Emptied magazines leave a machine by sliding down a folded stainless tray under their own weight. The bare tray would hold them back, so its floor needs a better running surface under each end of the magazine.

- Tray: 11° slope, floor 208 mm long, 249 mm between its side walls. A notch reaches 75 mm either side of the middle over the upper 76 mm.
- At the bottom a lip rises 9 mm above the floor and must still stop the magazine. The bend below it begins just beyond the 208 mm.
- Magazine: anodised aluminium, 240 mm across the tray, 86 mm along it, 0.7 kg. Two wait in line.
- Clean room, no lubricant, nothing standing up that could catch an edge.
- Two per machine, 80 a year.

An 11° slope drives the magazine with tan 11° = 0.19 of its weight on the floor. Anodised aluminium on stainless steel can reach that friction and stick. PTFE stays at 0.1 or less, so about half of the drive is left over to start the magazine, without lubricant.

The load is tiny, 7 N a magazine, so thickness is not a matter of strength. 1.5 mm strip is easy to handle and leaves 7.5 of the lip's 9 mm to stop the magazine.

Each liner is 40 wide and 208 long. Centred 100 mm from the middle, it covers 80 to 120: clear of the notch by 5, and right out to the magazine's end. It runs the full length of the floor, so there is no step on the way down.

Screw heads would stand in the way, so it is glued. PTFE bonds only when etched, and the strip is bought etched on one side. Cutting it to length is the only work.

CAD program (FreeCAD, mm):

```python
"""Exit liner."""

import FreeCAD as App
import Part
from FreeCAD import Vector

EXIT_SIZE = (252, 208, 16)
EXIT_LINER = (40, EXIT_SIZE[1], 1.5)

liner = Part.makeBox(*EXIT_LINER, Vector(-EXIT_LINER[0] / 2, -EXIT_LINER[1] / 2, 0))

result = liner
Part.show(result)
```
